Background: a clock's hour hand follows its minute hand at 12:1, through one wheel beside the centre. The user's time knob turns the same wheel. All teeth are module 0.5, 20 degrees; depths are from the dial's face, toward the rear.

- Minute pinion: 15 teeth, shift +0.4, on the central axis, 14.95 mm away, at 9.3 to 11.3. Reduction 3:1.
- Hour wheel: 48 teeth, shift -0.4, same axis, 24.6 across, at 8.3 to 9.2. Reduction 4:1.
- Knob's pinion: 14 teeth, shift +0.4, 14.7 away, at 9.3 to 10.7.
- The minute wheel, 26.9 across, turns on the central axis at 11.3 to 12.3.
- Front bearing: 1.65 hole, face at 7.6, 3.3 deep. Rear bearing: 1.65 hole through a plate at 12.8 to 14.3, fitted last.
- Runs dry. Yearly need: 200,000.

The two reductions give 45 teeth and 12, moulded together in acetal with their pivots.

The large wheel is 1.2 mm thick, at 9.6 to 10.8. It overlaps the hour wheel, so I keep 0.4 mm between their faces, and 0.5 to the minute wheel behind. In that layer it meshes with the minute pinion and the knob's pinion at once, so setting needs no further wheel. The twelve teeth start at 7.8 and run into the wheel's face, which covers the hour wheel's whole width.

The tight place is behind the wheel. The minute wheel's rim comes within 1.5 mm of this axis, so the arbor there is only 2.6 across and passes it by 0.2.

Each end has a 1.5 mm pivot with 0.15 play, and shoulders 0.2 off the bearings. The rear pivot stands out of its plate in a cone, which helps the plate on and takes the gate.

The part in FreeCAD (millimetres):

```python
"""Motion wheel."""

from math import acos, cos, degrees, pi, radians, sin, tan
import FreeCAD as App
import Part
from FreeCAD import Vector

PLATE = 12.8
PLATE_T = 1.5
MINUTE_MESH, MOTION_MESH = (15, 45, 0.5), (12, 48, 0.5)  # 12:1 to the hour hand
PRESSURE_ANGLE, SHIFT, BACKLASH = 20, 0.4, 0.12
PINION_ADDENDUM, WHEEL_ADDENDUM, DEDENDUM = 0.9, 1, 1.35  # in modules
LEAD_IN = 0.4
HOUR_RIM = 8.3
MOTION_Z = (9.6, 10.8)
PIVOT_D = 1.5
PIVOT_L = 3
END_PLAY = 0.2


def polar(r, angle, z):
    return Vector(r * cos(radians(angle)), r * sin(radians(angle)), z)


PLATE_BACK = PLATE + PLATE_T
FRONT_BEARING = HOUR_RIM - 0.5  # the arbor's front shoulder


def pivot(front, plate_back, d=PIVOT_D):
    """An arbor's two pivots. The rear one ends in a cone, which stands out of its plate."""
    end = plate_back + END_PLAY
    shaft = Part.makeCylinder(d / 2, end - front, Vector(0, 0, front))
    tip = Part.makeCone(d / 2, d / 2 - LEAD_IN, LEAD_IN, Vector(0, 0, end))
    return shaft.fuse(tip)


def teeth(count, module, shift, addendum, backlash, z):
    """Involute teeth, the first on +X."""
    alpha = radians(PRESSURE_ANGLE)
    base, tip, root = (module * r for r in (count / 2 * cos(alpha), count / 2 + shift + addendum, count / 2 + shift - DEDENDUM))

    def half_width(r):
        roll = acos(min(base / r, 1))
        return degrees((pi / 2 + 2 * shift * tan(alpha) - backlash / module) / count + tan(alpha) - alpha - tan(roll) + roll)

    flank = [(r, half_width(r)) for r in (root, (max(base, root) + tip) / 2, tip)]
    edges = []
    for angle in (360 * i / count for i in range(count)):
        up, down = ([polar(r, angle + side * w, z) for r, w in flank] for side in (-1, 1))
        next_root = polar(root, angle + 360 / count - flank[0][1], z)
        edges += [
            Part.Arc(up[0], up[1], up[2]).toShape(),
            Part.LineSegment(up[2], down[2]).toShape(),
            Part.Arc(down[2], down[1], down[0]).toShape(),
            Part.LineSegment(down[0], next_root).toShape(),
        ]
    return Part.Face(Part.Wire(edges))


def pinion(mesh, z):
    return teeth(mesh[0], mesh[2], SHIFT, PINION_ADDENDUM, 0, z)


def wheel(mesh, z):
    return teeth(mesh[1], mesh[2], -SHIFT, WHEEL_ADDENDUM, BACKLASH, z)


result = wheel(MINUTE_MESH, MOTION_Z[0]).extrude(Vector(0, 0, MOTION_Z[1] - MOTION_Z[0])).multiFuse([
    pinion(MOTION_MESH, FRONT_BEARING).extrude(Vector(0, 0, MOTION_Z[0] - FRONT_BEARING)),
    Part.makeCylinder(2.6 / 2, PLATE - END_PLAY - MOTION_Z[1], Vector(0, 0, MOTION_Z[1])),
    pivot(FRONT_BEARING - PIVOT_L, PLATE_BACK),
]).removeSplitter()
Part.show(result)
```
